- The load-bearing member inside the left leg of a robot's open body. It and a mirrored partner hold up the head.
- Datum: floor under the drive axle; distances to the left of the middle, y rearward, z up.
- Lower end: a 5 mm foot plate, underside at z 148, centred 146 left, y -8.
- Upper end: behind a mounting plate that leans back 16°, with a 3 mm fixing ear between them, ending 60 left, y 21, z 938.
- Room in the leg: 130 to 205 left at z 230, 94 to 143 at z 400, 39 to 73 at z 700.
- Two leads, 5 and 3.5 mm, run from end to end out of sight.
- Load: 10 N at z 1,033, from any side. The screen should sway no more than 5 mm.
- 400 a year.

Leads must run hidden along a slim bent member, so it is a steel tube, 20 x 1.5 mm. Its 17 mm bore passes both leads with room to pull them through.

The push gives 10 N x 0.88 m = 8.8 N m at the foot. With a section modulus of 375 mm³ that is 24 MPa, so stiffness decides: the tube's bending moves the screen about 3 mm. With a 12 x 1 tube it would be about 20.

The tube rises straight from the foot to about z 280, leans inward by 14° to z 625, runs upright through the waist, and leans back 16° from about z 838 to lie along the mounting plate. All three bends have a 60 mm centre-line radius, three diameters, which one bending tool makes without flattening the tube.

It starts at z 149, 1 mm above the foot plate's underside, so the weld and the tube's end stay clear of the surface that the foot stands on.

CAD program (CadQuery, mm):

```python
"""Left core, as seen from the front; x runs to the right, so it lies at minus x."""

import math
import cadquery as cq

WALL = 3  # vacuum-formed ABS
TILT = 16  # the face leans back by this
CHIN_Y, CHIN_Z = -34, 885  # the shell's face at the lowest point of the glass
FACE = cq.Plane((0, CHIN_Y, CHIN_Z), (1, 0, 0), (0, -math.cos(math.radians(TILT)), math.sin(math.radians(TILT))))  # x across, y up the face, z out of it
LEAN = math.tan(math.radians(TILT))
CORE_X = 60
CORE_Y = -8
THICK, THIN = 3, 2  # thickness of the fixing ear, and of the mounting plate (the head frame)
CORE_FOOT_X = 146
TOWER_TOP = 148
CORE_D, CORE_WALL, CORE_BEND_R, CORE_SLANT, CORE_WAIST_Z, CORE_TOP_UP = 20, 1.5, 60, 14, 625, 66
FACE_SPACER_L = 20
HEAD_FRAME_OUT = -WALL - FACE_SPACER_L - THIN  # the frame's back, behind the face


def core_corners(side):
    """The corners of a core's middle line, from its foot to its top behind the head frame."""
    top = FACE.toWorldCoords((CORE_X, CORE_TOP_UP, HEAD_FRAME_OUT - THICK - CORE_D / 2))
    knee = CORE_WAIST_Z - (CORE_FOOT_X - CORE_X) / math.tan(math.radians(CORE_SLANT))
    corners = [
        (CORE_FOOT_X, CORE_Y, TOWER_TOP + 1),
        (CORE_FOOT_X, CORE_Y, knee),
        (CORE_X, CORE_Y, CORE_WAIST_Z),
        (CORE_X, CORE_Y, top.z - (top.y - CORE_Y) / LEAN),
        top.toTuple(),
    ]
    return [cq.Vector(side * x, y, z) for x, y, z in corners]


def core_way(side):
    """That line with its bends: the points where they begin and end, each with its direction."""
    corners = core_corners(side)
    ways = [(b - a).normalized() for a, b in zip(corners, corners[1:])]
    way = [(corners[0], ways[0])]
    for corner, before, after in zip(corners[1:], ways, ways[1:]):
        reach = CORE_BEND_R * math.tan(before.getAngle(after) / 2)
        way += [(corner - before * reach, before), (corner + after * reach, after)]
    return way + [(corners[-1], ways[-1])]


def make_left_core():
    way = core_way(-1)
    path = cq.Wire.assembleEdges([
        cq.Edge.makeTangentArc(a, heading, b) if k % 2 else cq.Edge.makeLine(a, b)
        for k, ((a, heading), (b, _)) in enumerate(zip(way, way[1:]))
    ])
    return (
        cq.Workplane("XY", origin=way[0][0].toTuple())
        .circle(CORE_D / 2)
        .circle(CORE_D / 2 - CORE_WALL)
        .sweep(path)
    )


result = make_left_core()
```
